Behind a small hatch in a robot's skirt sits the charging socket. This piece carries the socket, and the hatch's magnets hold on to it. Datum: the floor plate's top, midway between two M4 threads 60 apart; left and right as seen from outside.
- The plate's edge is 12.6 outward of the datum.
- A caster screw's end stands 0.5 proud of the plate, 2.7 right and 1.6 inward.
- Socket: keyed 22 mm unit to IEC 60947-5-1 (22.5 hole, notch 3.2 wide reaching 13 from the axis, pointing down). Axis 31 right, 31.5 down.
- Two 10 mm hatch magnets meet the outer face 16.5 outward, 46 to each side and 12.5 down.
- Plugging in pushes with 50 N.
- A caster swivels underneath: go no lower than 60. The hatch opening is 124 wide.
- 25 a year.

The magnets settle the material: on steel they hold by themselves, where aluminium would need plates glued on. So this is an angle of 1.52 mm mild steel, laser cut, bent once, tumbled and zinc plated.

The flange lies on the floor plate with two 4.5 mm holes. A third hole, 9 mm, clears the caster screw's end, which would otherwise hold the flange up. The face then drops in front of the plate's edge with about 2 mm to spare. It ends 58.5 mm below the plate's top, above the caster's path.

At 110 mm wide it backs both magnets and still fits within the hatch opening. The socket's notch is cut with its hole, so the socket can't twist when someone turns the plug.

Plugging in bends the face at the fold: 50 N x 33 mm over 110 mm of width is about 39 MPa.

The part in CadQuery (millimetres):

```python
"""Charge panel.

The origin is the middle of the flange's inner edge, on its upper face: 9 inward of the brief's datum and 1.52 above it.
Seen from outside, x points left; y points outward and z up.
"""

import math

import cadquery as cq

HATCH_TURN = 37
HATCH_OFFSET = 43
CLEAR = {4: 4.5, 8: 9}
THIN = 1.52  # stock gauge
BEND_R = 2
CASTER_HOLES = 48
CASTER = (196, -192)
CASTER_SCREW = (CASTER[0] + CASTER_HOLES / 2, CASTER[1] - CASTER_HOLES / 2)
PANEL_FLANGE = 24
PANEL_DROP = 60
PANEL_HOLE_Z = -33
SOCKET_X = -31
PANEL_HOLE_D, PANEL_KEY = 22.5, (3.2, 13)  # IEC 60947-5-1, for 22 mm panel units; the notch's width and its end from the axis
BAY_FACE = 323
PANEL_W = 110
SCREWS = [(30, 9), (-30, 9)]

FRONT = PANEL_FLANGE + THIN  # the panel's outer face

turn = math.radians(HATCH_TURN)
across = cq.Vector(math.cos(turn), math.sin(turn), 0)
outward = cq.Vector(math.sin(turn), -math.cos(turn), 0)
panel_place = cq.Plane(
    origin=across * HATCH_OFFSET + outward * (BAY_FACE - FRONT),
    xDir=across * -1,
    normal=(0, 0, 1),
)
tip = panel_place.toLocalCoords(cq.Vector(*CASTER_SCREW, 0))  # a caster's screw ends under the flange

# A place on the panel's face, with z outward and y down.
socket = cq.Workplane(cq.Plane(origin=(SOCKET_X, FRONT, PANEL_HOLE_Z), xDir=(1, 0, 0), normal=(0, 1, 0)))

# A bent sheet with upright holes
panel = (
    cq.Workplane("YZ")
    .moveTo(0, -THIN)
    .lineTo(PANEL_FLANGE - BEND_R, -THIN)
    .tangentArcPoint((PANEL_FLANGE, -THIN - BEND_R), relative=False)
    .lineTo(PANEL_FLANGE, -PANEL_DROP)
    .lineTo(FRONT, -PANEL_DROP)
    .lineTo(FRONT, -THIN - BEND_R)
    .tangentArcPoint((PANEL_FLANGE - BEND_R, 0), relative=False)
    .lineTo(0, 0)
    .close()
    .extrude(PANEL_W / 2, both=True)
    .copyWorkplane(cq.Workplane("XY"))
    .pushPoints(SCREWS)
    .hole(CLEAR[4])
    .copyWorkplane(cq.Workplane("XY"))
    .pushPoints([(tip.x, tip.y)])
    .hole(CLEAR[8])
)

# The keyed hole
panel = (
    panel.copyWorkplane(socket)
    .circle(PANEL_HOLE_D / 2)
    .cutBlind(-THIN)
    .copyWorkplane(socket)
    .rect(*PANEL_KEY, centered=(True, False))
    .cutBlind(-THIN)
)

result = panel
```
